Four of these posts hold two steel plates apart in the base of a 55 kg indoor robot.

- Lower plate 6 mm thick, upper plate 4 mm, faces 134 mm apart and parallel.
- Each plate has a 6.6 mm hole on the post's axis, reached from outside.
- Worst load: the whole robot resting on one corner, 540 N of compression. When the robot is lifted by its upper part, each post pulls with about 135 N.
- Up to 22 mm diameter is free round the axis.
- The upper plate comes off for service.
- Dry indoor air, some damp from mopping. 4,000 a year.

This is a plain spacer with a screw at each end, so it is turned from 16 mm bright bar and only faced, chamfered, drilled and tapped. The bar's own diameter stays as it is. Free-cutting steel suits the tapping, and zinc plating handles the damp.

The faced length is 134 mm, and it sets how parallel the plates lie. Each end has an M6 thread 16 mm deep, to match the 6.6 mm holes. A 16 mm long screw then engages 10 mm through the lower plate and 12 mm through the upper.

Strength doesn't set the diameter. The end face, 15 mm across inside its chamfer and less the 6.6 mm mouth, has 142 mm², so 540 N presses with 4 MPa. What 16 mm buys is a broad foot that stands square and 5 mm of wall round the thread. Chamfers of 0.5 mm keep burrs off the plates' paint.

The part in OpenSCAD (millimetres):

```openscad
// Standoff.

$fn = 96;

PLATE_Z = 30;
PLATE_T = 6;
PLATE_TOP = PLATE_Z + PLATE_T;
DECK_Z = 170;
PILLAR_D = 16;
PILLAR_THREAD = 16;
d = PILLAR_D;
length = DECK_Z - PLATE_TOP;
thread = PILLAR_THREAD;
chamfer = 0.5;
eps = 0.01;

module pillar() {
    rotate_extrude()
        polygon([
            [0, 0],
            [d / 2 - chamfer, 0],
            [d / 2, chamfer],
            [d / 2, length - chamfer],
            [d / 2 - chamfer, length],
            [0, length]
        ]);
}

module threaded_hole() {
    rotate_extrude()
        polygon([
            [0, -eps],
            [3.3 + eps, -eps],
            [3, 0.3],
            [3, thread],
            [2.5, thread],
            [2.5, thread + 3],
            [0, thread + 4]
        ]);
}

difference() {
    pillar();
    threaded_hole();
    translate([0, 0, length])
        mirror([0, 0, 1])
            threaded_hole();
}
```
